A charging dock for a robot stands on the floor against a wall. Design its foot, 2,000 a year. Datum: floor and wall; depth is measured from the wall.

The plastic tower, 330 × 72 mm, has its back 48 mm from the wall; this room must stay free for the mains cord, which leaves at 110 mm to one side. The tower takes M3 screws from below at ±135 mm across, 70 and 98 mm deep, and the charger at ±70, 77 mm deep. An M4 earth screw belongs at 102 across, 77 deep. A soft sheet will be stuck underneath.

A robot that fails to stop pushes the tower toward the wall with up to 220 N, 109 mm above the floor. At floor level its castors come no nearer than 180 mm from the wall within 135 mm of the centre. Hotels may want to secure the dock to the wall.

The push must reach the wall without squeezing the cord, so the foot is a flat plate with a narrow tongue to the rear that folds up into a heel. Being steel, it is earthed through its own screw. It is laser-cut from 3 mm S235, bent once and powder coated, with the earth screw's seat kept bare.

Tongue and heel are 100 mm wide, which leaves the cord's place free at the side. The heel is 130 mm high, above the line of push. 220 N × 0.107 m is about 24 Nm, and on 100 × 3 mm of steel that is about 157 MPa, two thirds of the yield stress.

The front edge lies 166 mm from the wall, behind the castors. Two toes of 28 mm run 26 mm further forward at the outer sides. All screws are countersunk from below, so the soft sheet lies flat. Two keyholes, 60 mm apart in the heel, drop over screws in the wall.

The part in build123d (millimetres):

```python
"""Dock foot. The wall is the plane y = 378, so a depth from the wall is 378 - y; x runs from the middle to the right, seen from the front.
z = 0 is the plate's underside, which the soft sheet holds 1 mm above the floor."""

import math
from build123d import *

DOCK = (330, 72)
DOCK_Y = 294
FOOT_FRONT, FOOT_TOE = 212, (186, 28)
WALL_Y, HEEL = 378, (100, 130)  # the foot's heel rises against the wall and keeps the cord's room free
CHARGER_Y = DOCK_Y + 7
CHARGER_PITCH = 140
EARTH_X = 102
PLATE_T = 3


def corners(x, y, about=(0, 0)):
    return [(about[0] + i * x, about[1] + j * y) for j in (-1, 1) for i in (-1, 1)]


def polar(radius, angle, y=0):
    return radius * math.sin(math.radians(angle)), y - radius * math.cos(math.radians(angle))


CHARGER_SCREWS, TOWER_SCREWS = [(s * CHARGER_PITCH / 2, CHARGER_Y) for s in (-1, 1)], corners(135, 14, (0, DOCK_Y))
CLEAR = {3: 3.4, 4: 4.5, 5: 5.5, 6: 6.6, 8: 9}  # clearance holes
UP = (0, 0, 1)
REAR = (0, 1, 0)
CUT, KEEP = Mode.SUBTRACT, Mode.INTERSECT


def across(y):
    """The upright plane at y, seen from the front: x to the right, z up, its normal toward the front."""
    return Plane.XZ.offset(-y)


def foot_outline():
    back, half, (toe, toe_w) = DOCK_Y + DOCK[1] / 2, DOCK[0] / 2, FOOT_TOE
    side = [(half - toe_w, FOOT_FRONT), (half - toe_w, toe), (half, toe), (half, back), (HEEL[0] / 2, back), (HEEL[0] / 2, WALL_Y - 2 * PLATE_T)]
    with BuildSketch() as outline:
        Polygon(*side, *[(-x, y) for x, y in side[::-1]], align=None)
        fillet([v for v in outline.vertices() if v.Y > DOCK_Y and abs(v.X) > HEEL[0]], 30)
        fillet([v for v in outline.vertices() if v.Y <= FOOT_FRONT or (v.Y <= back and abs(v.X) < HEEL[0])], 8)
    return outline.sketch


FOOT_HOLES = [(p, 3, 6.8) for p in CHARGER_SCREWS + TOWER_SCREWS] + [((EARTH_X, CHARGER_Y), 4, 9)]  # place, thread, countersink


def fold(edge, out, up, width, t, leg, angle=90):
    """A flange bent at an edge, with an inner radius of t. edge lies on the outside of the bend, and leg is measured from there."""
    with BuildSketch(Plane(edge, out, Vector(out).cross(Vector(up)))) as side:
        with Locations((0, 2 * t)):
            Circle(2 * t)
            Circle(t, mode=CUT)
            Polygon((0, 0), *[polar(4 * t, k * angle / 2) for k in range(3)], align=None, mode=KEEP)
        with Locations(Location((0, 2 * t), angle) * Location((0, -2 * t))):
            Rectangle(leg - 2 * t, t, align=Align.MIN)
    add(Solid.extrude(side.sketch.face().moved(Location(-Vector(out).cross(Vector(up)) * width / 2)), Vector(out).cross(Vector(up)) * width))


with BuildPart() as foot:
    extrude(foot_outline(), PLATE_T)
    fold((0, WALL_Y - 2 * PLATE_T, 0), REAR, UP, HEEL[0], PLATE_T, HEEL[1])
    with BuildSketch(across(WALL_Y)):  # keyholes that drop over two screws in the wall
        with Locations((-30, HEEL[1] - 22), (30, HEEL[1] - 22)):
            Circle(5.5)
            SlotCenterPoint((0, 6), (0, 12), CLEAR[5])
    extrude(amount=PLATE_T, mode=CUT)
    for (x, y), size, sink in FOOT_HOLES:
        with Locations(Location((x, y, 0), (180, 0, 0))):
            CounterSinkHole(CLEAR[size] / 2, sink / 2, counter_sink_angle=90)

result = foot.part
```
